Three planet gears must turn the lead screw of a small actuator. This part carries their pins and passes the torque to the screw's end. Measure rearward from the shoulder on the screw.

- Screw end: a square 2.17 mm across flats, its corners rounded to 2.97 mm, from 0 to 2.0 mm.
- Pins: three of 1 mm diameter and 3 mm length, on a radius of 2.6 mm at 120°, put in from the rear. Their rear ends stand at 4.0 mm.
- Planets: 2 mm long, starting at 2.05 mm.
- Fixed housing: it ends at 0.8 mm. Ahead of that, only a recess of 4.4 mm diameter is free, down to -0.3 mm.
- Fixed ring gear: tips on 7.6 mm, from 1.0 mm rearward.
- Torque: 57 mN·m at the peak, 1,680 rpm, in grease.
- Make 3,000 a year.

Torque has to get from three thin pins into a 2.17 mm square. Each pin pushes with 57 / (3 × 2.6) = 7.3 N.

A disc alone could grip only 1 mm of the square, because the housing stands in front of it. I therefore add a hub, 4 mm across and 1 mm long, that reaches into the recess with 0.2 mm around it. The 2.2 mm square hole then has the full 2 mm. About 1.5 mm of that is in full contact. The pressure grows towards the corners, so each flat carries 57 / (4 × 0.67) = 21 N on 1.5 mm²: 14 MPa on average and 28 MPa at its edge.

The disc is 7.2 mm across, 0.2 mm clear of the ring's tips, and 1 mm thick. Its pin holes are 0.985 mm for a press fit, countersunk at the rear where the pins enter. Turned 42CrMo4 holds the press fit in thin rims of 0.5 mm; the holes are reamed and the square broached.

CAD program (build123d, mm):

```python
"""Output carrier."""

import math
from build123d import *

PIN_PRESS = 0.015
LEAD_IN = 0.3
HUB_D = 4
HUB_L = 1
OUTPUT_AF = 2.2
MODULE = 0.2
PLANET_TEETH = 13
RING_TEETH = 39
PLANETS = 3
PIN_LEAD_IN = 0.1
CARRIER_D = 7.2
CARRIER_L = 1
PIN_D = 1
ORBIT_R = MODULE * (RING_TEETH - PLANET_TEETH) / 2
OUTPUT_CARRIER_L = HUB_L + CARRIER_L
CARRIER_OUTSIDE = [(CARRIER_D, CARRIER_L, 0.1, 0.1)]
OUTPUT_CARRIER_OUTSIDE = [(HUB_D, HUB_L, LEAD_IN, 0), *CARRIER_OUTSIDE]
OUTPUT_CARRIER_INSIDE = [(OUTPUT_AF, OUTPUT_CARRIER_L, 0.25, 0)]


def contour(steps, bore=False):
    """The corners (diameter, z) along a table of steps. A chamfer narrows a shaft and widens a bore."""
    corners, z, way = [], 0, 2 if bore else -2
    for d, length, front, rear in steps:
        corners += [(d + way * front, z), (d, z + front)] if front else [(d, z)]
        z += length
        corners += [(d, z - rear), (d + way * rear, z)] if rear else [(d, z)]
    return [b for a, b in zip([None] + corners, corners) if not a or math.dist(a, b) > 1e-6]


def half_section(outside, inside=()):
    """What is revolved about z to give a turned piece."""
    outer = contour(outside)
    inner = contour(inside, bore=True) or [(0, 0), (0, outer[-1][1])]
    with BuildSketch(Plane.XZ) as section:
        with BuildLine():
            Polyline(*[(d / 2, z) for d, z in outer + inner[::-1]], close=True)
        make_face()
    return section.sketch


outside = OUTPUT_CARRIER_OUTSIDE
inside = OUTPUT_CARRIER_INSIDE

across, length = inside[0][:2]
with BuildPart() as carrier:
    revolve(half_section(outside, inside), Axis.Z)
    with Locations((0, 0, length)), PolarLocations(ORBIT_R, PLANETS):
        CounterSinkHole((PIN_D - PIN_PRESS) / 2, PIN_D / 2 + PIN_LEAD_IN, counter_sink_angle=90)
    with BuildSketch():
        Rectangle(across, across)
    extrude(amount=length, mode=Mode.SUBTRACT)

result = carrier.part
```
